- Holds one end of the twelve cells in a mower's battery. A pack needs one at each end, 100,000 a year in all.
- Datum: the middle of the pack, with the cells upright.
- Cells: Ø18.4 × 65 mm, 46 g each, in two rows of six at 19.6 mm pitch, ends at ±32.5 mm.
- Connectors 0.2 mm thick are welded across the cell ends, which must stay open and flush. Those that join four cells have a Ø9 mm hole in their middle; at the lower end two of them are centred at ±39.2 mm.
- The case leaves about 120 × 41.7 mm at the cell ends.
- At the upper end a circuit board rests 4 mm above the cells on two 2.9 mm screws, at ±39.2 mm along the centre line.
- The two ends must keep their distance before the connectors are welded.
- Knocks, vibration and heat from the cells; material must resist flame.

One shape should serve both ends, so that one mould makes all 100,000. The part is therefore symmetrical, and the lower one simply leaves its board posts unused; they stand in the holes of the connectors.

PC-ABS in a V0 grade resists flame and stands knocks. Each cell sits in a bore 8 mm deep, 18.6 mm wide at the cell's end, with 0.2 mm of play there; draft opens it to 18.8 mm at its inner edge. Between neighbours 1 mm of wall remains at the end and 0.8 mm at the inner edge, all that the 19.6 mm pitch allows, so the grade must be rated V0 at 0.8 mm or thinner. The outline is 119.4 × 41 mm, inside the case. The bores are open, so connectors can be welded flush across the ends; once welded, they also keep the holder from sliding off.

Two tubes, Ø8.2 at their tips, use the free space between four cells. They reach the pack's middle and butt against those of the opposite holder, which sets the distance.

Two posts rise 4 mm above the cells and are cored for the board's screws.

The part in FreeCAD (millimetres):

```python
"""Cell holder."""

import math
import FreeCAD as App
import Part
from FreeCAD import Vector

DRAFT, PIN_DRAFT = 1.5, 0.6
PILOT = {2.9: 2.3, 3.5: 2.8, 4.2: 3.4}  # holes for thread-forming screws
BOSS = {2.9: 6.2, 3.5: 7.4, 4.2: 8.6}
CELL_D, CELL_L, CELL_PITCH = 18.4, 65, 19.6  # 18650 cells
BMS_Z = 36.5


def tan(degrees):
    return math.tan(math.radians(degrees))


def cone(d, z0, z1, draft=0.0):
    """A round of diameter d at z0, which widens toward z1 by the draft."""
    height = abs(z1 - z0)
    return Part.makeCone(d / 2, d / 2 + height * tan(draft), height,
                         Vector(0, 0, z0), Vector(0, 0, 1 if z1 > z0 else -1))


def cones(spots, d, z0, z1, draft=0.0):
    body = cone(d, z0, z1, draft)
    return [body.translated(Vector(x, y, 0)) for x, y in spots]


CELL_SPOTS = [((k - 2.5) * CELL_PITCH, y * CELL_PITCH) for k in range(6) for y in (-0.5, 0.5)]
BMS_HOLES = [(-2 * CELL_PITCH, 0), (2 * CELL_PITCH, 0)]

end = CELL_L / 2
holder = Part.makeBox(5 * CELL_PITCH, CELL_PITCH, 8,
                      Vector(-2.5 * CELL_PITCH, -CELL_PITCH / 2, end - 8))
holder = holder.multiFuse(cones(CELL_SPOTS, 21.4, end, end - 8, -DRAFT)).removeSplitter()
holder = holder.cut(cones(CELL_SPOTS, CELL_D + 0.2, end, end - 8, PIN_DRAFT))
# tubes that meet those of the other holder; the welded plates close it in from outside
tubes = [(-CELL_PITCH, 0), (CELL_PITCH, 0)]
holder = holder.multiFuse(cones(tubes, 8.2, 0, end - 8, PIN_DRAFT)).removeSplitter()
holder = holder.cut(cones([(k * CELL_PITCH, 0) for k in (-1, 0, 1)], 5.2, end, 0, PIN_DRAFT))
holder = holder.multiFuse(cones(BMS_HOLES, BOSS[2.9], BMS_Z, end, 1)).removeSplitter()
holder = holder.cut(cones(BMS_HOLES, PILOT[2.9] + 0.1, BMS_Z, end - 8, -PIN_DRAFT))

result = holder
Part.show(result)
```
